A toy's small electric motor drives a gear train through this pinion. Distances run along the shaft from the end face of the motor can.

- Motor shaft: 1.0 mm diameter, ending at 3.9 mm; knurled to 1.09 mm over the crests from 1.6 to 3.9 mm.
- The motor's bearing boss reaches 0.7 mm; a case wall stands at 4.2 mm.
- Mating wheel: 30 teeth, module 0.5, 20° pressure angle, profile shift −0.4, lying from 2.0 to 3.8 mm, its axis 9.8 mm from the shaft.
- Duty: 13,000 rpm in both directions, 0.4 mN m rated, about twice that in peaks.
- The pinion must stay put on the shaft for the life of the toy, with no other fixing.
- 400,000 a year.

The centre distance settles the tooth count: 2 × 9.75 / 0.5 − 30 = 9 teeth, with 0.05 mm of distance left over for running clearance. So few teeth have weak roots, so I shift the profile by +0.4, which matches the wheel's −0.4.

The tooth load is tiny, 0.4 mN m / 2.25 mm = 0.18 N. The grip on the shaft matters more. A 1.0 mm bore on a 1.09 mm knurl strains the hub for good, and a plastic one would creep and loosen. Free-cutting brass holds, and 1.3 mm of metal remains between bore and tooth root.

It is turned and drilled from bar, then hobbed, so the teeth run straight through with no shoulder. The width of 2.3 mm covers the 1.8 mm wheel with some to spare at both ends. A 1.5 mm countersink at the motor's end leads the shaft in.

The model, in OpenSCAD:

```openscad
// Motor pinion. z = 0 is its end away from the motor, 3.9 mm from the can's end face; z runs toward the motor.

$fn = 96;

MODULE = 0.5;
SHIFT = 0.4;
BACKLASH = 0.05;
PRESSURE_ANGLE = 20;
MOTOR_TEETH = 9;
MOTOR_PINION_W = 2.3;
PINION_SINK_D = 1.5;
MOTOR_SHAFT_D = 1;
eps = 0.01;

function polar(r, degrees) = r * [cos(degrees), sin(degrees)];

// Points of the arc from a through b to c, less than half a turn.
function arc(a, b, c, steps = 12) =
    let (
        u = b - a,
        v = c - a,
        centre = a + [v.y * (u * u) - u.y * (v * v), u.x * (v * v) - v.x * (u * u)] / (2 * cross(u, v)),
        from = a - centre,
        to = c - centre,
        start = atan2(from.y, from.x),
        sweep = atan2(cross(from, to), from * to)
    )
    [for (i = [0:steps]) centre + polar(norm(from), start + sweep * i / steps)];

function involute(angle) = tan(angle) * 180 / PI - angle;

function gear_tip(teeth, shift) = MODULE * (teeth / 2 + shift + (shift > 0 ? 0.85 : 1));

// Involute teeth, the first of them on +x.
module gear_outline(teeth, shift) {
    pitch = MODULE * teeth / 2;
    base = pitch * cos(PRESSURE_ANGLE);
    root = pitch + MODULE * (shift - 1.25);
    tip = gear_tip(teeth, shift);
    thick = MODULE * (PI / 2 + 2 * shift * tan(PRESSURE_ANGLE)) - BACKLASH;
    half = function (r) thick / 2 / pitch * 180 / PI + involute(PRESSURE_ANGLE)
        - involute(acos(min(base / r, 1)));
    low = max(base, root);
    middle = (low + tip) / 2;
    step = 360 / teeth;
    gap = step - 2 * half(root);

    tooth = concat(
        arc(polar(low, -half(low)), polar(middle, -half(middle)), polar(tip, -half(tip))),
        [polar(tip, 0)],
        arc(polar(tip, half(tip)), polar(middle, half(middle)), polar(low, half(low))),
        [for (i = [0:6]) polar(root, half(root) + gap * i / 6)]
    );

    polygon([
        for (k = [0:teeth - 1], p = tooth)
            let (a = k * step)
            [p.x * cos(a) - p.y * sin(a), p.x * sin(a) + p.y * cos(a)]
    ]);
}

module motor_pinion() {
    difference() {
        linear_extrude(MOTOR_PINION_W)
            gear_outline(MOTOR_TEETH, SHIFT);
        translate([0, 0, -eps])
            cylinder(h = MOTOR_PINION_W + 2 * eps, d = MOTOR_SHAFT_D);
        // 90 degree countersink
        translate([0, 0, MOTOR_PINION_W - PINION_SINK_D / 2])
            cylinder(h = PINION_SINK_D / 2 + eps, r1 = 0, r2 = PINION_SINK_D / 2 + eps);
    }
}

motor_pinion();
```
